This floor plate of a powered welding roller stand joins two upright plates, a gear unit and a guard, and carries 4.9 kN of work in a dusty shop; 1,000 are needed a year. With x from the wheels' plane and y from the stand's middle, the 6.35 mm uprights stand at x = ±34.9, with tenons 16 mm long and 6 mm deep at y = ±92 and ±185, and end flanges that reach x = ±61.8. The gear unit's M12 studs stand at (−136, −64), (−78, −64), (−156, 45) and (−58, 45) and may press or pull with up to 3.7 kN each, M4 screws hold the guard at (−193, ±96), and feet 50 mm square and 7.94 mm high, each with a central 10 mm anchor hole, lie at x = −183 and 82, y = ±215, within a floor space of 350 × 700 mm.

Everything on this stand takes its place from one plate, so I laser-cut it from 7.94 mm S235, which welds well to the uprights and feet. It measures 315 × 480 mm and ends flush with the feet's outer edges, inside the floor space allowed.

Eight slots of 6.55 × 16.2 mm take the tenons with 0.2 mm of play and so place both uprights for welding. Round reliefs in the corners let the square tenons enter. The tenons end 1.9 mm above the underside.

The studs screw into the plate itself. An M12 nut is 10.8 mm high and would not fit in the 7.94 mm beneath. A load of 3.7 kN spreads over about π × 12 × 7.94 = 299 mm² of thread, or 12 MPa. The guard's two M4 holes are threaded as well.

The four 10 mm anchor holes line up with those in the feet. The front pair, at x = 82, lies outside the uprights' flanges, where a bolt head has room. The stand is powder coated after welding.

The part in build123d (millimetres):

```python
"""Drive base."""

from build123d import *

BASE_T = 7.94
UPRIGHT_T = 6.35
PLATE_R = 1  # corners of cut plates
BASE_L = 480
DRIVE_LEFT = -208  # from the wheels' plane
DRIVE_RIGHT = 107
ANCHOR_D = 10
ANCHOR_EDGE = 25
IDLER_ANCHORS = [(0, s * (BASE_L / 2 - ANCHOR_EDGE)) for s in (-1, 1)]
DRIVE_ANCHORS = [(x, y) for x in (DRIVE_LEFT + ANCHOR_EDGE, DRIVE_RIGHT - ANCHOR_EDGE) for _, y in IDLER_ANCHORS]
UPRIGHT_GAP = 63.5
TACK_Y = (92, 185)  # between the uprights
TACKS = [s * y for s in (-1, 1) for y in TACK_Y]
TENON_L = 16  # under each tack, in a slot of the base
TENON_PLAY = 0.2
TENON_RELIEF_D = 2
GEAR_X = -107  # middle of the worm box from the wheels' plane
FRONT_STUD = (29, -64)
REAR_STUD = (49, 45)  # beside the worm box, where a socket reaches it from above
STUDS = [(s * x, y) for s in (-1, 1) for x, y in (FRONT_STUD, REAR_STUD)]
STUD_M = 12
GUARD_X = -186
GUARD_LIP = 14
GUARD_M = 4
GUARD_SCREW_Y = (-96, 96)
GUARD_SCREW_X = GUARD_X - GUARD_LIP / 2
CUT = Mode.SUBTRACT


def at_z(z):
    """Drawn in x and y, extruded toward +z."""
    return Plane.XY.offset(z)


def oblong(plane, u0, u1, v0, v1, r=0):
    with BuildSketch(plane) as sketch:
        with Locations(((u0 + u1) / 2, (v0 + v1) / 2)):
            Rectangle(abs(u1 - u0), abs(v1 - v0))
        if r:
            fillet(sketch.vertices(), r)
    return sketch.sketch


def tenon_slots():
    """They place both uprights on a base."""
    w, length = UPRIGHT_T + TENON_PLAY, TENON_L + TENON_PLAY
    with BuildSketch() as slots:
        with GridLocations(UPRIGHT_GAP + UPRIGHT_T, 0, 2, 1), Locations(*[(0, y) for y in TACKS]):
            Rectangle(w, length)
            with GridLocations(w - TENON_RELIEF_D / 2, length - TENON_RELIEF_D / 2, 2, 2):
                Circle(TENON_RELIEF_D / 2)
    return slots.sketch


with BuildPart() as base:
    extrude(oblong(at_z(0), DRIVE_LEFT, DRIVE_RIGHT, -BASE_L / 2, BASE_L / 2, PLATE_R), BASE_T)
    extrude(tenon_slots(), BASE_T, mode=CUT)
    with Locations(*DRIVE_ANCHORS):
        Hole(ANCHOR_D / 2)
    with Locations((GEAR_X, 0)), Locations(*STUDS):
        Hole(STUD_M / 2)
    with Locations(*[(GUARD_SCREW_X, y) for y in GUARD_SCREW_Y]):
        Hole(GUARD_M / 2)

result = base.part
```
